We need the flexing member of a hinge between two 0.7 mm plastic panels in a walking toy. Datum is the hinge line; x runs along it from the robot's mid-plane.

The upper panel swings between 18° and 60° from plumb, and is solid for 5.45 mm from the line. A window cuts into it from x 13.2 to 22.8, up to 4.2 mm from the line, and must stay open because an ear of the lower panel and a link move there. The panel's edge spans x 4.2 to 26.8. The lower panel hangs upright and reaches only 2.6 mm below the line at its inner end and 2.2 mm at its outer one. The panels' edges are 0.3 mm apart.

Expect 44,000 bends an hour for 50 hours, and 0.7 N along the line. It must have no play. 100,000 a year.

More than two million bends across a 0.3 mm gap call for something that bends without being strained much. Woven nylon, 0.1 mm thick, does that, has no play, and is bonded to one face of both panels.

The window splits the hinge into two stretches, 9 and 3.7 mm long. One piece serves both: it runs round the window over a bridge 1.25 mm high, so both stretches are placed in one go and stay in line. On the upper panel it reaches 5.45 mm from the line. On the lower one it has two wings, both 2.2 mm deep, as much as that panel can take at its outer end.

The wings bond over 12.7 × 2 = 25 mm², so 0.7 N is only 0.03 MPa. Peeling is the real risk, and has to be tested. The outline is cut flat on a die.

The part in build123d (millimetres):

```python
"""Right flap web, drawn bent, with the upper panel at 52 degrees from plumb.

The hinge line is the X axis, and Z is up. This is the right-hand piece, so the brief's x runs along -X.
"""

import copy
from math import atan2, cos, degrees, radians, sin, tan
from build123d import *

X = Vector(1, 0, 0)
Z = Vector(0, 0, 1)
FABRIC = 0.1
GAP = 0.15
WEB_RADIUS = 0.1
HOLE = 3.1
LOWER = 7.5
LOWER_ANGLE = 52
LOWER_WAY = Vector(0, -sin(radians(LOWER_ANGLE)), -cos(radians(LOWER_ANGLE)))
END_OUT = 26.8
FLAP_IN = 4.2
NOTCH_DEPTH = 1.9
SLOT_IN, SLOT_OUT, SLOT_TOP = 13.2, 22.8, 4.2  # the upper panel's window: its two ends along the hinge line, and its reach from that line


def on(plane, u, v, view="YZ"):
    """The point of a plane that is seen at u, v from the side (YZ), from the front (XZ) or from above (XY)."""
    seen, sight = {"YZ": ((0, u, v), (1, 0, 0)), "XZ": ((u, 0, v), (0, 1, 0)), "XY": ((u, v, 0), (0, 0, 1))}[view]
    return Vector(seen) + Vector(sight) * ((plane.origin - Vector(seen)).dot(plane.z_dir) / plane.z_dir.dot(Vector(sight)))


def ring(items):
    return list(zip(items, [*items[1:], items[0]]))


def fitted(corners):
    """Corners (point, radius) with each radius cut down to what its two edges allow, and how far its arc reaches."""
    out = []
    for k, (point, radius) in enumerate(corners):
        near = corners[k - 1], corners[(k + 1) % len(corners)]
        slope = tan(radians((near[0][0] - point).get_angle(near[1][0] - point)) / 2)
        reach = min(radius / slope, *((p - point).length * (0.49 if r else 0.9) for p, r in near))
        out.append((point, reach * slope, reach))
    return out


def contour(corners):
    """The closed wire through corners (point, radius)."""
    edges, ends = [], []
    for k, (point, radius, reach) in enumerate(fitted(corners)):
        back, forth = ((corners[j % len(corners)][0] - point).normalized() for j in (k - 1, k + 1))
        ends.append((point + back * reach, point + forth * reach))
        if radius:
            edges.append(Edge.make_tangent_arc(ends[-1][0], -back, ends[-1][1]))
    return Wire([*edges, *(Edge.make_line(a[1], b[0]) for a, b in ring(ends))])


class Panel:
    """One flat panel of a folded blank, on the sheet's middle plane.

    A corner is a point, or (u, v) or (u, v, radius) as seen in the view. Holes take rivets.
    Each flap folds off this panel along the edges that the two share.
    """

    def __init__(self, plane, corners, view="YZ", holes=(), windows=(), flaps=()):
        def laid(row):
            return [(c, 0) if isinstance(c, Vector) else (on(plane, *c[:2], view), c[2] if len(c) > 2 else 0) for c in row]

        self.corners, self.windows, self.flaps = laid(corners), [laid(w) for w in windows], list(flaps)
        self.holes = [point for point, _ in laid(holes)]

    @property
    def normal(self):
        return turning(self.corners)

    @property
    def rows(self):
        """The outline, then the windows, all with the sheet on their left."""
        return [self.corners, *(w if turning(w).dot(self.normal) < 0 else w[::-1] for w in self.windows)]

    def mapped(self, move):
        new = copy.copy(self)
        new.corners, *new.windows = ([(move(p), r) for p, r in row] for row in self.rows)
        new.holes, new.flaps = [move(p) for p in self.holes], [flap.mapped(move) for flap in self.flaps]
        return new

    def about(self, origin):
        return self.mapped(lambda point: point - Vector(origin))

    def cut_back(self, setbacks):
        """The rows, with these edges moved inward to where their folds begin."""
        normal, rows = self.normal, self.rows
        inward = {key: normal.cross(b - a).normalized() for key, (a, b) in edges_of(rows).items()}

        def moved(before, after):
            m, n, s, t = inward[before], inward[after], setbacks.get(before, 0), setbacks.get(after, 0)
            lean = m.dot(n) if s and t or s + t and m.dot(n) < 0.8 else 0  # a free edge nearly in line just follows
            return (m * (s - t * lean) + n * (t - s * lean)) / (1 - lean**2)

        return [[(p + moved((i, (k - 1) % len(row)), (i, k)), r) for k, (p, r) in enumerate(row)] for i, row in enumerate(rows)]


def turning(row):
    return sum((a.cross(b) for (a, _), (b, _) in ring(row)), Vector()).normalized()


def edges_of(rows):
    return {(i, k): (a[0], b[0]) for i, row in enumerate(rows) for k, (a, b) in enumerate(ring(row))}


def shared(first, second):
    """The stretch of the first edge that lies beside the second."""
    along = (first[1] - first[0]).normalized()
    low, high = sorted((p - first[0]).dot(along) for p in second)
    low, high = max(low, 0), min(high, (first[1] - first[0]).length)
    return [first[0] + along * low, first[0] + along * high] if high - low > 0.5 else None


def in_line(first, second):
    along = (first[1] - first[0]).normalized()
    return all((p - first[0]).cross(along).length < 1e-4 for p in second) and shared(first, second)


def creased(panel, radius, setbacks=None):
    """A panel cut back for folds of this middle radius: (panel, rows, [(creased flap, stretch, outward, angle)])."""
    setbacks, mine, folds = dict(setbacks or {}), edges_of(panel.rows), []
    for flap in panel.flaps:
        theirs = edges_of(flap.rows)
        i, j = next((i, j) for i in mine for j in theirs if in_line(mine[i], theirs[j]))
        outward = (mine[i][1] - mine[i][0]).cross(panel.normal).normalized()
        onward = flap.normal.cross(theirs[j][1] - theirs[j][0]).normalized()
        angle = atan2(onward.dot(panel.normal), onward.dot(outward))
        setbacks[i] = radius * tan(abs(angle) / 2)
        folds.append((creased(flap, radius, {j: setbacks[i]}), i, j, outward, degrees(angle)))
    rows = panel.cut_back(setbacks)
    return panel, rows, [(flap, shared(edges_of(rows)[i], edges_of(flap[1])[j]), outward, angle) for flap, i, j, outward, angle in folds]


def fold_up(blank, thickness, inside=None):
    """Builds a blank in the open part: each panel is extruded, each fold revolved. Folds have a radius of one thickness."""
    radius = (inside or thickness) + thickness / 2
    waiting, solids = [creased(blank, radius)], []
    while waiting:
        panel, rows, folds = waiting.pop(0)
        normal, half = panel.normal, panel.normal * (thickness / 2)
        holes = [Wire.make_circle(HOLE / 2, Plane(p, z_dir=normal)) for p in panel.holes]
        face = Face(contour(rows[0]), [*holes, *map(contour, rows[1:])])
        solids.append(Solid.extrude(face.translate(-half), half * 2))
        for flap, (a, b), outward, angle in folds:
            toward = normal * (1 if angle > 0 else -1)
            section = Face(Wire.make_polygon([a - half, b - half, b + half, a + half]))
            solids.append(Solid.revolve(section, abs(angle), Axis(a + toward * radius, outward.cross(toward))))
            waiting.append(flap)
    add(solids)


def bridged_web_blank(corners, along_link, along_wings, land):
    """About a hinge line along X: it backs the upper panel round its window, and has a wing on each stretch of the hinge."""
    ends = [x for x, y in corners if y == 0]
    wings = [Panel(None, [X * x + along_wings * y for x, y in ((a, 0), (b, 0), (b, land), (a, land))]) for a, b in (ends[:2], ends[2:])]
    return Panel(None, [X * x + along_link * y for x, y in corners], flaps=wings)


def flap_web_blank():
    far = LOWER - GAP - NOTCH_DEPTH
    corners = [(FLAP_IN, 0), (SLOT_IN, 0), (SLOT_IN, SLOT_TOP), (SLOT_OUT, SLOT_TOP), (SLOT_OUT, 0), (END_OUT - 0.3, 0), (END_OUT - 0.3, far), (FLAP_IN, far)]
    return bridged_web_blank(corners, -LOWER_WAY, -Z, 2.2)


def bent_web(blank):
    with BuildPart() as web:
        fold_up(blank, FABRIC, WEB_RADIUS)
    return web.part


def make_left_flap_web():
    return bent_web(flap_web_blank())


result = mirror(make_left_flap_web(), Plane.YZ)
```
